It carries a plate robot's lifting head along two rails. x and y (to the rear) are from its middle, z from the ball carriages' tops.
- Four ball carriages, 31 × 25 mm, at x ±44, y ±38; M3 threads on 10 × 19 mm. Rails reach z −3.65.
- Two 12 mm guide rods, x ±35, y 19, tapped M5 below. Two tubes, x ±35, y −10, with 15.05 mm press feet, 19 mm long, under a shoulder at z 42.5.
- Head: axis along y at z 126.5, moving −1.5 to +104. Body radius 75 to y ±43; arm tails radius 78, y ±48 to ±67.
- Drive bracket below at z −3: M3 at x ±9.5, y 53. A cable runs from it into the left tube.
- Front cover: M3 at x ±60, z 18.5.
- One M4 screw: left side, y 16, z 12.5.
- Load 100 N. 100 a year.

Rods, tubes and ball carriages must stay square to each other, so I mill one block of 6061-T6, 138 × 118 mm.

The head sinks into it. A saddle of 84 mm radius clears the 78 mm arm tails by 6 mm, and still by 4.5 mm at the bottom of the lift. Across the middle, a 52 mm wide notch gives a flat floor at z 42.5, where rods and tubes enter square to the surface.

The sockets are 20 mm deep. Under each rod, 10 mm of metal takes the head of an M5 screw from below. The tubes' sockets are 15 mm for a press fit, with a 10 mm hole beneath.

The underside lies at z −3, which is 0.65 mm above the rails. Pockets 3 mm deep let the ball carriages in, and their M3 screws come down through 27 mm of metal. A channel 20 mm deep leads the cable to the left tube. The corners of pockets and channel are round for the cutter, and powder coat covers the outside.

CAD program (CadQuery, mm):

```python
"""Carriage. Here z = 0 lies 29.5 mm below the ball carriages' tops (BLOCK_TOP)."""

import cadquery as cq

CLEAR = {2.5: 2.9, 3: 3.4, 4: 4.5, 5: 5.5}  # clearance holes
SINK = {3: 6.5, 4: 8, 5: 10}  # counterbores
RAIL_Z = 20.5
RAIL_GAUGE = 76
BLOCK_X, BLOCK_H, BLOCK_HOLES = 44, 9, (10, 19)
BLOCK_TOP = RAIL_Z + BLOCK_H
TONGUE_SCREWS = [(-9.5, 53), (9.5, 53)]
SHOULDER_Z = 156
CARRIAGE_W, CARRIAGE_D, SKIRT, SADDLE_R, NOTCH, SOCKET, CHANNEL = 138, 118, 26.5, 84, 52, 20, 20
SADDLE_Z = SHOULDER_Z - SADDLE_R
BLOCK_SCREWS = [(s * BLOCK_X + u * BLOCK_HOLES[0] / 2, t * (RAIL_GAUGE + BLOCK_HOLES[1]) / 2) for s in (-1, 1) for t in (-1, 1) for u in (-1, 1)]
FASCIA_SCREWS = [(-60, 48), (60, 48)]
SIDE_SCREW = (16, 42)
RODS = [(-35, 19), (35, 19)]
ROD_D = 12
LIFT_AT = (35, -10)
DUCT_AT = (-35, -10)
TUBE_BORE = 10
TUBE_FOOT = 15
TOP, FACE, SIDE = "XY", "XZ", "YZ"  # their normals point up, to the front and to the right


def boss(plane, d, start, end, at=((0, 0),)):
    """Cylinders at points of a plane, between two heights over it."""
    return cq.Workplane(plane).workplane(offset=start).pushPoints(at).circle(d / 2).extrude(end - start)


def symmetric(*half):
    """The corners of a right half, followed by those of the left."""
    return [*half, *[(-x, y) for x, y in reversed(half)]]


def saddle():
    """The carriage's body, with the shoulder's hollow in its top."""
    body = (
        cq.Workplane(FACE)
        .workplane(offset=-CARRIAGE_D / 2)
        .polyline(symmetric((CARRIAGE_W / 2, SKIRT), (CARRIAGE_W / 2, 85), (64, 110)))
        .close()
        .extrude(CARRIAGE_D)
        .edges("|Y")
        .edges(">>Z[1]")
        .fillet(60)
    )
    shoulder = boss(FACE, 2 * SADDLE_R, -CARRIAGE_D / 2, CARRIAGE_D / 2, [(0, SHOULDER_Z)])
    return body.cut(shoulder).edges("|Y").edges(">Z").fillet(2)


half, floor = CARRIAGE_W / 2, SADDLE_Z - SOCKET

notch = cq.Workplane(TOP, origin=(0, 0, SADDLE_Z)).rect(CARRIAGE_W, NOTCH).extrude(SHOULDER_Z - SADDLE_Z)

pockets = (
    cq.Workplane(TOP, origin=(0, 0, SKIRT))
    .rarray(2 * BLOCK_X, RAIL_GAUGE, 2, 2)
    .rect(38, 29)
    .extrude(BLOCK_TOP - SKIRT)
    .edges("|Z")
    .fillet(5.5)
)

# the cable's way from the drive bracket to its tube
channel = (
    cq.Workplane(TOP, origin=(0, 0, SKIRT))
    .polyline([(6, 70), (-6, 70), (-6, 18), (-44, -2), (-44, -19), (-15, -19), (6, 10)])
    .close()
    .extrude(CHANNEL)
    .edges("|Z and (not >Y)")
    .fillet(6)
)

carriage = saddle().cut(notch).cut(pockets).cut(channel)

for hole in (
    (TOP, 14, SKIRT, BLOCK_TOP, RODS),
    (TOP, ROD_D, floor, SADDLE_Z, RODS),
    (TOP, CLEAR[5], SKIRT, floor, RODS),
    (TOP, SINK[5], SKIRT, floor - 10, RODS),
    (TOP, TUBE_FOOT, floor, SADDLE_Z, [LIFT_AT, DUCT_AT]),
    (TOP, TUBE_BORE, SKIRT, floor, [LIFT_AT, DUCT_AT]),
    (TOP, CLEAR[3], SKIRT, SHOULDER_Z, BLOCK_SCREWS),
    (TOP, SINK[3], BLOCK_TOP + 27, SHOULDER_Z, BLOCK_SCREWS),
    (TOP, 3, SKIRT, SKIRT + 10, TONGUE_SCREWS),
    (FACE, 3, CARRIAGE_D / 2 - 9, CARRIAGE_D / 2, FASCIA_SCREWS),
    (SIDE, 4, -half, 10 - half, [SIDE_SCREW]),
):
    carriage = carriage.cut(boss(*hole))

result = carriage
```
